A mower deck of 3 mm steel, 570 mm wide, carries engine and generator and hangs from four plates. We need a stiffener across its top at the front pair of hangers and another at the rear pair, preferably the same piece.

From the deck's centreline, the hanger plates stand at 213 to 221 mm on each side, and their 32 mm high feet end against your part. Two lengthwise stiffeners meet it at 116 mm. The rear one also holds an M8 screw that pushes the generator back to tension its belt: on the centreline, 16 mm above the deck, about 400 N.

The loaded deck weighs about 42 kg; allow three times its weight for bumps, shared by the two stiffeners. The silencer hangs 40 mm above the deck. Engine vibration is constant, and wet grass collects here.

Each stiffener carries 21 kg × 9.81 × 3 = 620 N between hangers 434 mm apart. Taken at mid-span, that is 67 N m. A plate on edge, 32 mm high and 4 mm thick, has about 660 mm³ left beside its centre hole, so it sees some 100 MPa even without the deck's help. S235 takes that.

The height of 32 mm matches the hangers' feet, so they weld on over their full depth, and leaves 8 mm under the silencer. The plate is 500 mm long. Full height runs past the hangers at 221 mm; then the ends slope down to 8 mm, so the stiffness fades out instead of stopping dead in the thin deck.

The 10.5 mm hole, 16 mm up, takes a weld nut for the belt's screw. It is cut in both copies, so one laser-cut piece serves front and rear.

CAD program (build123d, mm):

```python
"""Cross rib. With the long ribs it frames the engine's foot and leads its shaking to the hangers. The rear one carries the belt's jack screw."""

from build123d import *

CLEAR = {3: 3.4, 4: 4.5, 5: 5.5, 6: 6.6, 8: 9, 10: 11, 12: 13}  # screw clearance holes
DECK_RIB_T = 4
DECK_RIB_H = 32
CROSS_RIB_L = 500


def outline(points):
    """A face through corners (x, y) or (x, y, corner radius); an entry [x, y] is a point on an arc between its neighbours."""
    with BuildSketch() as face:
        with BuildLine():
            for before, here, after in zip(points[-1:] + points[:-1], points, points[1:] + points[:1]):
                if isinstance(here, list):
                    ThreePointArc(before[:2], tuple(here), after[:2])
                elif not isinstance(after, list):
                    Line(here[:2], after[:2])
        make_face()
        for x, y, radius in (p for p in points if len(p) == 3):
            fillet(face.vertices().sort_by_distance((x, y, 0))[0], radius)
    return face.sketch


def plate(face, thickness, holes=()):
    """A flat piece about z = 0, with holes (centre, diameter)."""
    with BuildPart() as piece:
        with BuildSketch():
            add(face)
            for centre, diameter in holes:
                with Locations(centre):
                    Circle(diameter / 2, mode=Mode.SUBTRACT)
        extrude(amount=thickness / 2, both=True)
    return piece.part


half = CROSS_RIB_L / 2
side = [(half, 0), (half, 8, 3), (half - 24, DECK_RIB_H, 5)]

result = plate(outline([*side, *[(-x, *rest) for x, *rest in side[::-1]]]), DECK_RIB_T, [((0, DECK_RIB_H / 2), CLEAR[8] + 1.5)])
```
